We need the rear closure of a small oil-filled propeller motor that works in the open sea, down to 11,000 m. A compensator keeps the oil 0.3 bar above the water outside, so that is all the closure ever holds.

Measure from the housing's rear face. The housing is 72 mm across with a 50 mm bore, and has four M4 threads, 12 deep, on a 64 mm circle. The motor's windings end 36 mm inside. The 12 mm shaft has its shoulder for the rear bearing, a 6001 (12 × 28 × 8), 20 mm inside; your part carries that bearing. It also carries a 12 × 24 × 7 lip seal, which must be replaceable from outside. The propeller's hub, 50 mm across, begins 34 mm behind the face. The flow comes off a tail cone 93 mm across that ends 2 mm ahead of the face. Four a year.

The oil pushes on the cap with only 0.03 MPa × 1,963 mm² = 59 N, so the shape follows from bearing, seal and flow. Aluminium 6061-T6, turned and black anodised, does for that.

A 49.9 mm spigot goes 20 mm into the bore and brings the bearing to the shaft's shoulder. The seat is 28 mm across and 8.3 deep, 0.3 more than the bearing, so the cap closes on the housing and not on the bearing. A 2 mm O-ring seals the spigot, in a groove whose floor lies 1.6 mm from the housing's bore.

The lip seal's pocket opens at the rear end, so the seal comes out once the propeller and its drive pin are off. Outside, the cap tapers from an 84 mm flange to 52 mm at the hub and stops 4 mm short of it. Four 8 mm counterbores sink the M4 heads through the taper to the 6 mm flange.

The model, in CadQuery:

```python
"""Thruster cap."""

import cadquery as cq

CLEAR = {3: 3.4, 4: 4.5, 5: 5.5, 6: 6.6, 8: 9, 10: 10.5}
GLAND = {1.5: (1.2, 2), 2: (1.6, 2.7), 3: (2.4, 4), 5.33: (4.6, 6.2)}  # cord of an O-ring or X-ring: depth and width of its gland
STATOR_D = 50
CAP_SPIGOT = 20
CAP_L = 30
CAP_D = 84
CAP_PCD = 64
HUB_D = 50


def profile(*corners):
    """Half the section of a round piece. Each corner is (diameter, z)."""
    return cq.Workplane("XZ").polyline([(d / 2, z) for d, z in corners]).close()


CAP_SEAL_Z, CAP_FLANGE_T, LIP_SEAL = -8, 6, (12, 24, 7)


def make_thruster_cap():
    """Holds the rear 6001 bearing and the lip seal; z = 0 bears on the housing."""
    spigot, seal = STATOR_D - 0.1, CAP_L - LIP_SEAL[2]
    depth, width = GLAND[2]
    root = STATOR_D - 2 * depth
    return (
        profile((29, -CAP_SPIGOT), (spigot - 2, -CAP_SPIGOT), (spigot, 1 - CAP_SPIGOT),
                (spigot, CAP_SEAL_Z - width / 2), (root, CAP_SEAL_Z - width / 2),
                (root, CAP_SEAL_Z + width / 2), (spigot, CAP_SEAL_Z + width / 2),
                (spigot, 0), (CAP_D, 0), (CAP_D, CAP_FLANGE_T), (HUB_D + 2, CAP_L),
                (LIP_SEAL[1] + 1, CAP_L), (LIP_SEAL[1], CAP_L - 0.5), (LIP_SEAL[1], seal), (20, seal), (20, 8.3 - CAP_SPIGOT),
                (28, 8.3 - CAP_SPIGOT), (28, 0.5 - CAP_SPIGOT))
        .revolve(360, (0, 0, 0), (0, 1, 0))
        .faces(">Z").workplane(origin=(0, 0, CAP_L))
        .polarArray(CAP_PCD / 2, 0, 360, 4)
        .cboreHole(CLEAR[4], 8, CAP_L - CAP_FLANGE_T, depth=CAP_L)
    )


result = make_thruster_cap()
```
